- Job: turns inside a linear actuator that lifts a toy robot arm, and draws a nut along. Distances run from the actuator's rear pivot, along its axis.
- Drive end: a plastic coupling with a 2.97 mm bore, open from 15.2 to 22 mm. It must not slip on the screw.
- Thrust: a plastic plate from 23.6 to 25.2 mm, bore 4.3 mm, takes the pull. The screw goes through it from behind. Just behind the plate the housing's bore is 7.1 mm.
- Nut: 4 mm thread, 1.5 mm lead, 12 mm long. It covers 32 to 44 mm when shut and 75.5 to 87.5 mm when out. The tube beyond it has a 4.4 mm bore.
- A 4.8 mm axle crosses the tube at 92 mm when shut.
- Load: 13 N pull in use, 38 N when blocked; torque never above 120 N mm.
- Dry, indoors, no oil.
- 10,000 a year.

The screw carries pull and torque through a thin core, so I make it of cold-heading steel C10C, zinc plated. Heading and thread rolling waste no metal and suit 10,000 a year.

The wire is 3.0 mm, knurled where it presses into the 2.97 mm coupling over 6.5 mm. Rolling raises it to the 4 mm thread and leaves a core of about 2 mm. There 38 N gives 12 MPa, and 120 N mm about 76 MPa in shear.

A collar of 6 x 1.5 mm bears on the thrust plate: 38 N on 13.7 mm² is 2.8 MPa, mild for plastic. It uses 6 mm of wire, twice the diameter, so one blow forms it. Its front is at 23.5 mm, which leaves 0.1 mm of play.

The thread runs from 26.2 mm, clear of the plate, to 85 mm. Fully out, 9.5 mm of the nut is still engaged. Shut, the tip stays 4.6 mm short of the cross axle.

The model, in build123d:

```python
"""Actuator screw."""

from build123d import *

BIG_THREAD = 4
SCREW_WIRE = 3.0
SCREW_FROM = 15.5
SCREW_COLLAR = 22
SCREW_TO = 85
PLATE_T = 1.6


def turned(profile, axis=Axis.Z):
    """A solid of revolution from (radius, place along the axis) points, about z or x."""
    with BuildPart() as body:
        with BuildSketch(Plane.XZ):
            Polygon(*(profile if axis == Axis.Z else [(x, r) for r, x in profile]), align=None)
        revolve(axis=axis)
    return body.part


BIG_THRUST = SCREW_COLLAR + 1.6  # where the thrust plate begins
SPIGOT_FROM = BIG_THRUST + PLATE_T
SCREW_THREAD_FROM = SPIGOT_FROM + 1


def screw_outline(thread_d):
    r, collar = SCREW_WIRE / 2, SCREW_COLLAR + 1.5
    return [(0, SCREW_FROM), (r, SCREW_FROM), (r, SCREW_COLLAR), (3, SCREW_COLLAR), (3, collar), (r, collar), (r, SCREW_THREAD_FROM), (thread_d / 2, SCREW_THREAD_FROM), (thread_d / 2, SCREW_TO), (0, SCREW_TO)]


with BuildPart() as screw:
    add(turned(screw_outline(BIG_THREAD), Axis.X))

result = screw.part
```
